Design the rear cover of a robot's elbow housing, 300 a year, for dry indoor use. The housing's open back is a flat face 45 mm behind the elbow axis, whose middle is the datum: a 48 mm radius about the datum on top, straight flanks, and a flat bottom 75 mm below with 9 mm corners, 62 mm wide over them; from 24 mm above the datum to 24 mm below it, the elbow's barrel widens the face to 97 mm; it has M3 threads 8 mm deep at 42 mm above the datum and at 31.5 mm each side, 46 mm below. A motor end 37 mm across stands 18 mm out of that face, centred 45.2 mm below the datum, with cable plugs above it, and as the elbow turns the cover passes between cheeks 100 mm apart and a bridge 108 mm from the axis.

Depth is the main choice. The motor stands out 18 mm, and the lower rear edge must swing past a bridge 108 mm from the axis. A cup 26 mm deep with a 2.5 mm wall leaves 5.5 mm behind the motor. With its rear edge rounded to 7 mm, the farthest point runs at about 100 mm, so 8 mm stays free.

It carries no load, so I mould it in PC-ABS and paint it. The outline follows the housing's face except at the barrel, whose corners stand out up to 6 mm beyond the cover as plain ledges; the opening is still covered. The sides lean in by 1.65° so that the cup pulls straight off its core. The inner corners are rounded to match, which keeps the wall even there.

Three posts, 11 mm across at the back, carry the screws. The heads sit deep in 6 mm wells on 3 mm floors, out of the way of the bridge, and the cover comes off from behind with a long key. But the wells open through the rounded rear edge, where the wall outside them would run out to a sharp lip; beside the lower two it is only 1.4 mm thick where the rounding begins. So I cut each lip back to a flat, 5 mm short of the cover's back. This takes about 2 mm off the height of the lower lips and 3 mm off the top one, and leaves flats that are 1.1 mm wide at their narrowest below and 1.8 mm on top.

CAD program (CadQuery, mm):

```python
"""Elbow cover."""

import cadquery as cq
from math import asin, cos, radians, sin, tan

DRAFT = 1.1  # degrees, on the posts and screw wells; the sides lean half as much again
SLOPE = tan(radians(DRAFT))
CLEAR = {3: 3.4, 4: 4.5, 5: 5.5, 6: 6.6, 8: 9, 10: 11}

BARREL_HALF = 48.5
ELBOW_BACK = -45
KEEL_Z = -75
KEEL_HALF = 31
KEEL_R = 9
BACK_DEEP, BACK_R, BACK_SEAT, PLASTIC_WALL = 26, 7, 3, 2.5  # rear cover
BACK_BOLTS = [(0, 42), (31.5, -46), (-31.5, -46)]
LIP_D, LIP_DEEP, LIP_CUTS = 7, 5, [(0, 46), (35, -47), (-35, -47)]  # just outside the screw wells; deep from the cover's back


def rods(d, a, b, at):
    """Drafted round bosses along X from a (where they are d across) to b; at: their (y, z) places."""
    return cq.Workplane("YZ", origin=(a, 0, 0)).pushPoints(at).circle(d / 2).extrude(b - a, taper=DRAFT)


def keel_outline(x, inset=0):
    """The elbow housing seen along the forearm: round above, with a flat keel for the roll motor."""
    top, corner = BARREL_HALF - 0.5 - inset, KEEL_R - inset
    centre = cq.Vector(KEEL_HALF - KEEL_R, KEEL_Z + KEEL_R)
    along, lean = centre.normalized(), asin((top - corner) / centre.Length)
    normal = along * sin(lean) + cq.Vector(-along.y, along.x) * cos(lean)
    a, b, c = normal * top, centre + normal * corner, centre + cq.Vector(0, -corner)
    return (
        cq.Workplane("YZ", origin=(x, 0, 0))
        .moveTo(-c.x, c.y)
        .lineTo(c.x, c.y)
        .tangentArcPoint((b.x, b.y), relative=False)
        .lineTo(a.x, a.y)
        .threePointArc((0, top), (-a.x, a.y))
        .lineTo(-b.x, b.y)
        .tangentArcPoint((-c.x, c.y), relative=False)
        .close()
    )


def screw_wells(floor, high):
    """Drafted wells for the M3 screws' heads, and the holes through their floors."""
    seat = ELBOW_BACK - floor
    heads = rods(6 + 2 * high * SLOPE, seat - high, seat, BACK_BOLTS)
    holes = rods(CLEAR[3] + 2 * floor * SLOPE, seat, ELBOW_BACK, BACK_BOLTS)
    return heads, holes


def elbow_cup(inset=0):
    return (
        keel_outline(ELBOW_BACK, inset)
        .extrude(inset - BACK_DEEP, taper=1.5 * DRAFT)
        .faces("<X")
        .edges()
        .fillet(BACK_R - inset)
    )


def elbow_cover_room():
    return elbow_cup(PLASTIC_WALL).cut(rods(11, ELBOW_BACK - BACK_DEEP, ELBOW_BACK, BACK_BOLTS))


heads, holes = screw_wells(BACK_SEAT, BACK_DEEP)
cover = elbow_cup().cut(elbow_cover_room()).cut(heads).cut(holes)

# blunts the lips that the wells leave in the rounded edge
cover = cover.cut(rods(LIP_D, ELBOW_BACK - BACK_DEEP, ELBOW_BACK - BACK_DEEP + LIP_DEEP, LIP_CUTS))

result = cover
```
